One stub axle has to serve three places in a printer, so we need 9,000 a year.

Measure from the outer face of the 2 mm steel sheet that it stands on. In two places the sheet has a 5 mm hole, and the post carries a plastic gear: bore 5.16, 11 long, inner end 7 mm off the sheet. If paper jams, the gear pushes sideways with up to 120 N, 11 mm off the sheet.

In the third place the sheet has a slot 5.3 wide. There the post carries a ball-bearing belt pulley, bore 5 and 8.7 wide, centred 12.4 mm off the sheet, with a 1 mm shim on each side. The belt pulls with up to 66 N. The post must slide along the slot to tension the belt and then be fixed from behind. Gear and pulley must come off for service.

Gear and pulley both want a 5 mm journal, so one turned post fits all three places. Free-cutting steel suits bar turning at 9,000 a year, and 3 µm of nickel keeps rust off.

A collar of 10 mm diameter and 6.9 length sets the gear's distance and gives a broad foot. The foot's spigot is 1.8 long, 0.2 less than the sheet, so an M3 screw with a large washer clamps the sheet and not the spigot. In the slot the same screw, loosened, lets the post slide.

The journal is 4.96. At the collar's end the jam load bends it with 120 x 4.1 = 490 N mm. With the tapping hole reaching just past that point, the stress is about 45 MPa, low for this steel.

A groove of 3.2 diameter, 18.1 off the sheet, takes an E-clip. It leaves the gear 0.2 of end play and comes off without special tools.

The model, in OpenSCAD:

```openscad
// Gear post.

$fn = 96;
eps = 0.01;

M3 = 3;
SHEET = 2;
FRAME_X = 157;
FRAME_OUT = FRAME_X + SHEET;
HUB_L = 11;
RUN_FIT = 0.04;
GEAR_X = 166;
SHAFT_END = 179.5;
POST_D = 5;
POST_FOOT = -1.8;
POST_COLLAR = 10;

TAP_DEPTH = 7;
TAP_DRILL = 2.5;
TAP_HOLE = 9;
CLIP_D = 3.2;
CLIP_GROOVE = 0.65;

module clip_groove(z, d, w) {
    translate([0, 0, z])
        difference() {
            cylinder(d = 30, h = w);
            translate([0, 0, -eps])
                cylinder(d = d, h = w + 2 * eps);
        }
}

POST_COLLAR_L = GEAR_X - FRAME_OUT - 0.1;
POST_GROOVE = POST_COLLAR_L + HUB_L + 0.2;
POST_L = SHAFT_END - FRAME_OUT + 0.5;

r = (POST_D - RUN_FIT) / 2;
foot = POST_FOOT;

module post() {
    difference() {
        rotate_extrude()
            polygon([
                [0, foot + TAP_HOLE + 0.7],
                [TAP_DRILL / 2, foot + TAP_HOLE],
                [TAP_DRILL / 2, foot + TAP_DEPTH],
                [M3 / 2, foot + TAP_DEPTH],
                [M3 / 2, foot],
                [r - 0.3, foot],
                [r, foot + 0.3],
                [r, 0],
                [POST_COLLAR / 2, 0],
                [POST_COLLAR / 2, POST_COLLAR_L],
                [r, POST_COLLAR_L],
                [r, POST_L - 0.4],
                [r - 0.4, POST_L],
                [0, POST_L]
            ]);
        clip_groove(POST_GROOVE, CLIP_D, CLIP_GROOVE);
    }
}

post();
```
